- Lifts a small quadcopter; turns clockwise seen from above.
- Datum: top face of the motor's can, on the shaft's axis.
- Shaft: plain steel, 1.0 mm, ending 5.0 mm above the datum. A fixed neck round it stands 0.4 mm high.
- Thrust: 15 gf at 16,000 rpm to hover, 28 gf at 22,000 rpm at full power, where the motor gives 1.5 mN m.
- Neighbouring shafts stand 86 mm away and carry rotors of the same size that turn the other way. Their propellers are mirror images of this one, in the same colour.
- Within 35 mm of the axis the frame rises up to 1 mm above the datum. Nothing may reach more than 13 mm above it.
- Put on and pulled off by hand, as a spare part, without glue or screw.
- It hits walls and furniture.
- 400,000 a year.

Knocks against furniture decide the material: PA6 bends where a stiffer plastic would snap. It is moulded in two plates with a twisted parting, gated on the hub.

The two blades span 67 mm, which leaves 19 mm to the next rotor. The chord is widest, 7.9 mm, at 16 mm radius. The blade's slope falls from 17 degrees there to 12 at the tip, because the outer blade moves faster through the same downflow. Thickness goes from about 1 mm beside the hub to 0.65 mm at the tip.

At 22,000 rpm (2,304 rad/s) a blade of 0.15 g, centred at 17 mm, pulls with about 14 N. On some 3.3 mm² beside the hub that is 4 MPa, low for PA6.

The hub is 4.5 mm across and 7 mm high. Its bore is a square of 0.95 mm, 4.1 mm deep. The flats grip the 1.0 mm shaft, and the corners take the plastic that it displaces.

Without a mark, nothing but the twist of its blades would tell this propeller from its anticlockwise twin, and a spare put on the wrong shaft pushes down and tips the craft over at take-off. So both blades carry a raised "CW" on top, 2 mm high and 0.2 mm proud, centred 8 mm from the axis; one on each blade keeps the balance. The twin's designer is asked for a "CCW" of the same height in the same place. The propeller that comes off, or the one at the opposite corner, then shows which spare to fit.

The model, in FreeCAD:

```python
"""Propeller CW. z = 0 is the hub's underside, 0.9 mm above the datum.

MOTOR_Z (the motor's base) and HUB_Z count from the ground, SHAFT_END from the motor's base.
"""

import FreeCAD as App
import Part
from FreeCAD import Vector

MOTOR_Z = 6.4
SHAFT_END = 25
HUB_D, HUB_H, HUB_Z = 4.5, 7, 27.3
HUB_BORE = 0.95  # across the flats of a square bore, whose corners take what the shaft displaces
BLADE_Z, BLADE_EDGE, CAMBER = 4.2, 0.35, 0.035
BLADE = [(0.8, 3.5, 2.8, 1.1), (5, 5.7, 2.9, 0.95), (10, 7.2, 2.75, 0.85), (16, 7.9, 2.45, 0.8),
         (22, 7.4, 2.0, 0.75), (28, 6.0, 1.45, 0.7), (33.5, 4.0, 0.85, 0.65)]
TIP_R = 1.1

# Mark of the hand on each blade: its middle's radius, how proud it stands, and its letters as (along the blade, across it)
MARK_R, MARK_H = 8, 0.2
LETTER_C = [(1.4, 1), (0.4, 1), (0, 0.6), (0, -0.6), (0.4, -1), (1.4, -1), (1.4, -0.6), (0.55, -0.6), (0.4, -0.45), (0.4, 0.45), (0.55, 0.6), (1.4, 0.6)]
LETTER_W = [(0, 1), (0.45, -1), (0.85, -1), (1.2, 0.27), (1.55, -1), (1.95, -1), (2.4, 1), (2, 1), (1.73, -0.2), (1.4, 1), (1, 1), (0.67, -0.2), (0.4, 1)]


def prism(points, start, end):
    """An outline of (x, y) drawn along z."""
    wire = Part.makePolygon([Vector(x, y, start) for x, y in points + points[:1]])
    return Part.Face(wire).extrude(Vector(0, 0, end - start))


def row_at(rows, place):
    """The row at any place, on smooth curves that pass through the given rows and never overshoot them."""
    rates = [[(v - u) / (b[0] - a[0]) for u, v in zip(a, b)] for a, b in zip(rows, rows[1:])]
    slopes = [rates[0], *([2 * p * q / (p + q) if p * q > 0 else 0 for p, q in zip(a, b)] for a, b in zip(rates, rates[1:])), rates[-1]]
    k = max(0, min(sum(r[0] <= place for r in rows) - 1, len(rows) - 2))
    h = rows[k + 1][0] - rows[k][0]
    t = (place - rows[k][0]) / h
    return [(1 + 2 * t) * (1 - t) ** 2 * a + t * (1 - t) ** 2 * h * p + t * t * (3 - 2 * t) * b + t * t * (t - 1) * h * q
            for a, b, p, q in zip(rows[k], rows[k + 1], slopes[k], slopes[k + 1])]


def even_rows(rows, count):
    return [row_at(rows, rows[0][0] + (rows[-1][0] - rows[0][0]) * k / (count - 1)) for k in range(count)]


def blade_line(row, hand):
    """Trailing edge, middle and leading edge of a blade section."""
    radius, chord, rise, _ = row
    return [Vector(radius, hand * chord * t / 2, BLADE_Z + rise * t / 2 + CAMBER * chord * (0.5 - t * t)) for t in (-1, 0, 1)]


def blade(hand):
    sections = []
    for row in even_rows(BLADE, 12):
        top, bottom = [[p + Vector(0, 0, side * t / 2) for p, t in zip(blade_line(row, hand), (BLADE_EDGE, row[3], BLADE_EDGE))] for side in (1, -1)]
        sections.append(Part.Wire([Part.Arc(*top).toShape(), Part.LineSegment(top[2], bottom[2]).toShape(),
                                   Part.Arc(*bottom[::-1]).toShape(), Part.LineSegment(bottom[0], top[0]).toShape()]))
    tip, half = BLADE[-1][0], BLADE[-1][1] / 2
    corners = [prism([(tip + 0.1, side * (half - TIP_R * 0.8)), (tip - TIP_R * 0.3, side * (half - TIP_R * 0.15)), (tip - TIP_R * 1.3, side * (half + 0.45)), (tip + 0.1, side * (half + 0.45))], 0, HUB_H)
               for side in (1, -1)]
    return Part.makeLoft(sections, True, False, False, 8).cut(corners)


def mark(hand):
    """CW or CCW, raised on top of a blade; it follows the blade's twist."""
    raised = blade(hand).translated(Vector(0, 0, MARK_H))
    letters = [(-2.1, LETTER_C), (-0.3, LETTER_W)] if hand < 0 else [(-3, LETTER_C), (-1.2, LETTER_C), (0.6, LETTER_W)]
    return [prism([(MARK_R + start + x, y) for x, y in letter], 0, HUB_H).common(raised) for start, letter in letters]


def hub_bore():
    depth = MOTOR_Z + SHAFT_END - HUB_Z
    half = HUB_BORE / 2
    lead_in = Part.makeCylinder(0.8, 1, Vector(0, 0, -1)).fuse(Part.makeCone(0.8, half - 0.05, 0.45))
    bore = Part.makeBox(HUB_BORE, HUB_BORE, depth, Vector(-half, -half, 0))
    bore = bore.makeFillet(0.15, [e for e in bore.Edges if abs(e.CenterOfMass.z - depth / 2) < 1e-6])
    return bore.fuse(lead_in)


def propeller(hand):
    prop = Part.makeCone(HUB_D / 2 - 0.1, HUB_D / 2, BLADE_Z).fuse(
        Part.makeCone(HUB_D / 2, HUB_D / 2 - 0.05, HUB_H - BLADE_Z, Vector(0, 0, BLADE_Z)))
    prop = prop.makeFillet(1.1, [e for e in prop.Edges if abs(e.CenterOfMass.z - HUB_H) < 1e-6])
    prop = prop.makeFillet(0.3, [e for e in prop.Edges if abs(e.CenterOfMass.z) < 1e-6])
    for shapes in ([blade(hand)], mark(hand)):
        prop = prop.multiFuse([s.rotated(Vector(0, 0, 0), Vector(0, 0, 1), angle) for angle in (0, 180) for s in shapes])
    return prop.cut(hub_bore())


result = propeller(-1)
Part.show(result)
```
